- Function: hold a rolling bead behind a small robot, as its third point on the floor.
- Datum: rear edge of the body's floor, upper face, on the centre line.
- Body: open-ended channel, 22 mm between the walls. The part slides in from behind and is then buried in hot melt.
- Cells: 18 mm wide, from 1 to 31 mm ahead of the datum, bedded 1.5 mm above the floor on foam tape of their width. The tape's pull tab stands out 3 mm behind the datum. A socket begins 33.6 mm ahead.
- Bead: 6 mm across, 5.6 mm long, bore 1 mm. Its axis lies across the robot, 26.4 mm behind the datum and 1.85 mm below it. It must spin freely and stay on.
- Load: 0.06 N at the bead from the robot's weight.
- The kit's buyer fits the bead by hand.
- 300 a year.

A single wire can be both fork and axle. I choose 0.8 mm stainless 304, which runs in the 1 mm bore with 0.2 mm of play. Eight bends of one radius, 1.2 mm, suit a wire bender.

The legs lie on the floor between cells and walls, with 0.3 mm to each wall so that the fork slides in. They join across the front, in the gap between cells and socket, so the hot melt grips a cross-piece that can't pull out. Behind the body they close in to 8.4 mm between centres.

No bead passes a finished bend, so the axle is split. The two ends turn inward and meet inside the bead with a 0.4 mm gap. Each is sprung out by 2.6 mm to let the bead in. Done before gluing, the whole 59 mm leg flexes and sees about 170 MPa. Once it is glued, only the short tail could bend, and it would take a set.

The model, in FreeCAD:

```python
"""Tail wire. A fork whose turned-in ends are the bead's axle. They are sprung apart to take the bead, before the fork is glued in.

The origin lies on the centre line, 2 mm behind the brief's datum and 0.4 mm above it: x to the robot's left, y back along the body's floor, z up from it.
TAIL_ROOT_Y, TAIL_BAR_Y and MOTOR_Y count from the front edge of the body's lid, 41 mm ahead of the datum; FLOOR_Z and STRAP_Z count from the lid's upper face."""

import math
import FreeCAD as App
import Part
from FreeCAD import Vector

PITCH = 12  # the body stands nose up
BODY_W, BODY_H, WALL = 24, 18, 1
FLOOR_Z = WALL - BODY_H
STRAP_Z = -6.4  # top of the shoulders of the bent strap that carries the two drive motors
SHOULDER_X = 15.6  # where the strap's shoulder and its leg would meet
LEG_TILT = 30
MOTOR_AF = 7
MOTOR_L = 24
MOTOR_Y, MOTOR_DROP = -2, 5  # the motor's end cap lies this far down the strap's leg
SLEEVE_D, SLEEVE_L, SLEEVE_R, SLEEVE_GAP = 4.5, 6.4, 1, 0.6
TAIL_D, TAIL_R, TAIL_ROOT_Y, TAIL_KNEE, TAIL_W = 0.8, 1.2, 43, 0.45, 8.4
TAIL_BAR_Y, AXLE_GAP = 8.3, 0.4  # the wire crosses over ahead of the cells, and its two ends meet in the bead
TAIL_PLAY = 0.3  # between each leg and its wall, so that the fork slides in; the hot melt bridges it
BEAD_D = 6
BEAD_Y = 62  # along the ground, from below the front edge of the body's lid


def sin(degrees):
    return math.sin(math.radians(degrees))


def cos(degrees):
    return math.cos(math.radians(degrees))


def motor_in_body(side):
    """Place of a drive motor: origin on its end cap, z down the shaft, x square to its flats and toward the strap's leg."""
    down, out = Vector(side * sin(LEG_TILT), 0, -cos(LEG_TILT)), Vector(side * cos(LEG_TILT), 0, sin(LEG_TILT))
    cap = Vector(side * SHOULDER_X, MOTOR_Y, STRAP_Z) + down * MOTOR_DROP + out * (MOTOR_AF / 2)
    inward = out * -1
    return App.Placement(cap, App.Rotation(inward, down.cross(inward), down, "ZXY"))


def ride_height():
    """Height of the front edge of the body's lid above the ground, when the rounded rims of the drive sleeves on the motor shafts touch the ground."""
    pitched = App.Placement(Vector(0, 0, 0), App.Rotation(Vector(1, 0, 0), -PITCH))
    motor = pitched * motor_in_body(1)
    tip = motor.multVec(Vector(0, 0, MOTOR_L + SLEEVE_GAP + SLEEVE_L - SLEEVE_R))
    shaft = motor.Rotation.multVec(Vector(0, 0, 1))
    return SLEEVE_R - tip.z + (SLEEVE_D / 2 - SLEEVE_R) * math.sqrt(1 - shaft.z ** 2)


BODY = App.Placement(Vector(0, 0, ride_height()), App.Rotation(Vector(1, 0, 0), -PITCH))
BEAD = Vector(0, BEAD_Y, BEAD_D / 2)
TAIL_X, TAIL_Z = BODY_W / 2 - WALL - TAIL_PLAY - TAIL_D / 2, FLOOR_Z + TAIL_D / 2  # the legs lie on the floor, beside the walls
TAIL = BODY * App.Placement(Vector(0, TAIL_ROOT_Y, TAIL_Z), App.Rotation())


def tail_corners():
    axle = TAIL.inverse().multVec(BEAD)
    half = [Vector(AXLE_GAP / 2, 0, 0) + axle, Vector(TAIL_W / 2, 0, 0) + axle, Vector(TAIL_W / 2, 0, 0) + axle * TAIL_KNEE,
            Vector(TAIL_X, 0, 0), Vector(TAIL_X, TAIL_BAR_Y - TAIL_ROOT_Y, 0)]
    return [*half, *[Vector(-p.x, p.y, p.z) for p in reversed(half)]]


corners = tail_corners()
path = []
at = corners[0]
for before, corner, after in zip(corners, corners[1:], corners[2:]):
    come, go = (corner - before).normalize(), (after - corner).normalize()
    half_bend = come.getAngle(go) / 2
    setback = TAIL_R * math.tan(half_bend)
    start, end = corner - come * setback, corner + go * setback
    middle = corner + (go - come).normalize() * (TAIL_R / math.cos(half_bend) - TAIL_R)
    path.append(Part.LineSegment(at, start).toShape())
    path.append(Part.Arc(start, middle, end).toShape())
    at = end
path.append(Part.LineSegment(at, corners[-1]).toShape())

profile = Part.Wire([Part.Circle(corners[0], Vector(1, 0, 0), TAIL_D / 2).toShape()])
tail = Part.Wire(path).makePipeShell([profile], True, False)

result = tail
Part.show(result)
```
